A removable steel hatch closes the nose of a driverless forklift, and two of these lugs hold it down. We need 400 a year.

The hatch is 10 mm thick, 203 high, weighs 6.5 kg and stands on the chassis floor. Its inner face, the datum, is curved to a radius of 2,090 mm. For each lug the floor has an M10 thread 18 mm behind that face. A deck higher up leaves 39 mm open behind the hatch, and the screw must be reached straight down through that gap.

The hatch should be free to shift until its 1 mm side seams are even. Allow for somebody leaning on its top edge with 200 N. Indoors, dusty, opened for tyre changes.

A flat block does this: 32 x 40 mm, laser cut from 12 mm S235 and welded to the hatch's inner face. Over its 40 mm width the hatch curves away by only 0.1 mm, so the edge can stay straight.

The hole lies 18 mm from the hatch, over the floor's thread. That leaves 10 mm between the 16 mm screw head and the hatch for the weld and the key. Its 12 mm diameter gives the M10 screw 1 mm of play all round, as much as the seams.

The push on the top edge gives each lug 200 N x 203 mm / 2 = 20 N m. At the hole, where 28 mm of width is left, that is 30 MPa. The 32 mm length stays within the 39 mm gap under the deck.

The part in build123d (millimetres):

```python
"""Hatch lug."""

import functools
from build123d import *

CLEAR = {3: 3.4, 4: 4.5, 5: 5.5, 6: 6.6, 8: 9, 10: 11, 12: 13.5, 16: 17.5, 20: 22}  # ISO 273 medium
HATCH_GAP = 1
HATCH_LUG = (32, 40, 12)
HATCH_SCREW = 18


def holes(points, diameter):
    with Locations(*points):
        Hole(diameter / 2)


@functools.cache
def make_hatch_lug():
    """Its screw is reached from above once the nose cover is off"""
    with BuildPart() as piece:
        Box(*HATCH_LUG, align=(Align.MIN, Align.CENTER, Align.MIN))
        holes([(HATCH_SCREW, 0)], CLEAR[10] + HATCH_GAP)
    return piece.part


result = make_hatch_lug()
```
